Please design a pivot for a ratchet pawl. The pawl is 6.35 thick with an 8.0 bore, must swing freely by about 14°, and pushes sideways with up to 0.8 kN. The same pivot serves two places: on a steel arm 4.76 thick and on a steel plate 3.04 thick, both with a 6.1 hole. The pawl lies against the mounting face, which is the datum. You can reach both sides, but behind the plate a cam turns 14 from that face. It sees shocks and vibration each time the machine operates, and must not work loose. It is greased. 2,000 a year.

A shoulder screw lets the joint be fully tightened while the pawl stays free. The journal is 7.94 in diameter, 0.06 under the bore, and 6.65 long, which leaves the pawl 0.3 of end float.

An M6 end 12.5 long passes through the 6.1 hole to a lock nut. On the arm, 4.76 thick, that leaves 7.7 of thread for the nut. On the plate it still ends 1.5 short of the cam. One screw therefore serves both places.

The pawl's middle is 3.3 from the shoulder: 800 N × 3.3 = 2.6 N m. Even if the thread's 4.8 core took all of that, it would see about 250 MPa, which C45 stands. The head is 11.1 across flats and 4 high, so it overlaps the bore and retains the pawl. I turn the screw from hexagon bar and zinc-plate it.

The model, in build123d:

```python
"""Pawl screw."""

from build123d import *

LEVER_T = 6.35
RUN = 0.06
FLOAT = 0.15
BREAK = 0.3
ZERO = Vector(0, 0)
JOURNAL_D = 8
PAWL_SCREW = (6, 12.5, 11.112)


def side(x=0):
    return Plane.YZ.offset(x)


def hexagon(plane, across):
    with BuildSketch(plane) as sketch:
        RegularPolygon(across / 2, 6, major_radius=False)
    return sketch.sketch


def outline(plane, *corners):
    """A polygon; a third number rounds that corner."""
    corners = [Vector(corner) for corner in corners]
    points = [Vector(corner.X, corner.Y) for corner in corners]
    anticlockwise = sum(a.cross(b).Z for a, b in zip(points, points[1:] + points[:1])) > 0
    with BuildSketch(plane) as sketch:
        Polygon(*(points if anticlockwise else points[::-1]), align=None)
        for point, corner in zip(points, corners):
            if corner.Z:
                fillet(sketch.vertices().sort_by_distance(point)[0], corner.Z)
    return sketch.sketch


def lathe(start, *steps, bore=0, axis=Axis.X):
    """Round work from start along the axis, by steps of (diameter, where it ends); both ends are chamfered."""
    points = [(at, d / 2) for (d, end), begin in zip(steps, [start, *(end for _, end in steps)]) for at in (begin, end)]
    (a, ra), (b, rb), r = points[0], points[-1], bore / 2
    inside = [(b, r + BREAK), (b - BREAK, r), (a + BREAK, r), (a, r + BREAK)] if bore else [(b, 0), (a, 0)]
    plane = Plane(ZERO, x_dir=axis.direction, z_dir=(1, 0, 0) if axis.direction.Z else (0, 0, 1))
    revolve(outline(plane, (a, ra - BREAK), (a + BREAK, ra), *points[1:-1], (b - BREAK, rb), (b, rb - BREAK), *inside), axis)


sizes = PAWL_SCREW
d = JOURNAL_D - RUN
long = LEVER_T + 2 * FLOAT

thread, shank, across = sizes
with BuildPart() as part:
    lathe(-shank, (thread, 0), (d, long + 1))
    extrude(hexagon(side(long), across), 4)

result = part.part
```
